This shaft carries a bought worm in the drive of a knee exercise machine and takes its torque from a spur gear. 300 a year, in a greased case.

Heights run up the axis from the worm's middle.

- Worm: bore 10 mm, from -16 to +27, driven by a 3 x 3 x 16 mm key centred at 0.
- Two angular contact bearings, 10 x 30 x 9 mm, at -36 to -27 and +27 to +36. The worm's upper end bears on the upper inner ring; its lower end stops 11 mm short of the lower one.
- The upper bearing is pressed on beforehand. The lower one is already in its housing when the shaft is lowered in by hand. A shim on the upper outer ring, chosen at assembly, then preloads both.
- Spur gear: bore 8 mm, from +42 to +53, held by a screw at +49.5 on a flat 3 mm from the axis.
- Peak load at the worm's 12.5 mm pitch radius: running, 1200 N axial either way, 440 N radial, 220 N tangential; at rest, 2000 N axial, 730 N radial.

The worm's thrust must reach a bearing in both directions. Upward it goes through the worm's own end. Downward a 15 mm collar, from -27 to -16, fills the gap to the lower ring.

The main diameter is 10 mm, set by the worm and bearings. The bending moment at the worm peaks at 14.8 N m running, 24 N m at rest. The 1.8 mm deep keyway leaves a section of 80 mm³, so the shaft alone sees 185 and 300 MPa, below C45's yield; fatigue is to be tested.

The lower journal is 9.99 mm with a tapered end, so it slides into its waiting bearing. The upper seat is a full 10 mm for the press fit. Above it the shaft steps to 7.98 mm for the gear, with the flat cut from +42 to the end at +53.

It is turned from bar, the keyway and flat are milled, and the seats are ground in one holding.

The part in FreeCAD (millimetres):

```python
"""Worm shaft."""

import FreeCAD as App
import Part
from FreeCAD import Vector

WORM_L = 32
WORM_NECK = 15
WORM_KEY_B = 3
WORM_KEY_L = 16
WORM_KEY_T1 = 1.8
WORM_BORE = 10
WORM_BEARING_W = 9
WORM_SPAN = 36
SPUR_W = 4
SPUR_HUB_L = 7
SPUR_BORE, SPUR_FLAT, SPUR_AT = 8, 3, 42


def half_section(corners):
    """A face through corners (diameter, z), to be revolved about z."""
    points = [Vector(d / 2, 0, z) for d, z in corners]
    return Part.Face(Part.makePolygon(points + points[:1]))


WORM_SHOULDER, WORM_TOP, WORM_STUB = WORM_SPAN - WORM_BEARING_W, SPUR_AT + SPUR_HUB_L + SPUR_W, SPUR_BORE - 0.02
WORM_SLIP = WORM_BORE - 0.01  # g6: the lower journal slides into its bearing by hand, and the shim's preload holds the ring against the collar
WORM_PROFILE = [(0, WORM_TOP), (WORM_STUB - 1, WORM_TOP), (WORM_STUB, WORM_TOP - 0.5), (WORM_STUB, SPUR_AT), (WORM_BORE - 0.6, SPUR_AT), (WORM_BORE, SPUR_AT - 0.3),
                (WORM_BORE, -WORM_L / 2), (WORM_NECK, -WORM_L / 2), (WORM_NECK, -WORM_SHOULDER), (WORM_SLIP, -WORM_SHOULDER),
                (WORM_SLIP, 1 - WORM_SPAN), (WORM_SLIP - 2, -WORM_SPAN), (0, -WORM_SPAN)]
WORM_KEY_SEAT = WORM_BORE / 2 - WORM_KEY_T1

shaft = half_section(WORM_PROFILE).revolve(Vector(0, 0, 0), Vector(0, 0, 1), 360)

r = WORM_KEY_B / 2
h = WORM_KEY_L / 2 - r
a = Vector(-r, WORM_KEY_SEAT, -h)
b = Vector(-r, WORM_KEY_SEAT, h)
c = Vector(r, WORM_KEY_SEAT, h)
d = Vector(r, WORM_KEY_SEAT, -h)
slot = Part.Wire([
    Part.LineSegment(a, b).toShape(),
    Part.Arc(b, Vector(0, WORM_KEY_SEAT, h + r), c).toShape(),
    Part.LineSegment(c, d).toShape(),
    Part.Arc(d, Vector(0, WORM_KEY_SEAT, -h - r), a).toShape(),
])
shaft = shaft.cut(Part.Face(slot).extrude(Vector(0, WORM_KEY_B, 0)))

flat = Part.makeBox(SPUR_BORE, SPUR_BORE, WORM_TOP, Vector(-SPUR_BORE / 2, SPUR_FLAT, SPUR_AT))
shaft = shaft.cut(flat).removeSplitter()

result = shaft
Part.show(result)
```
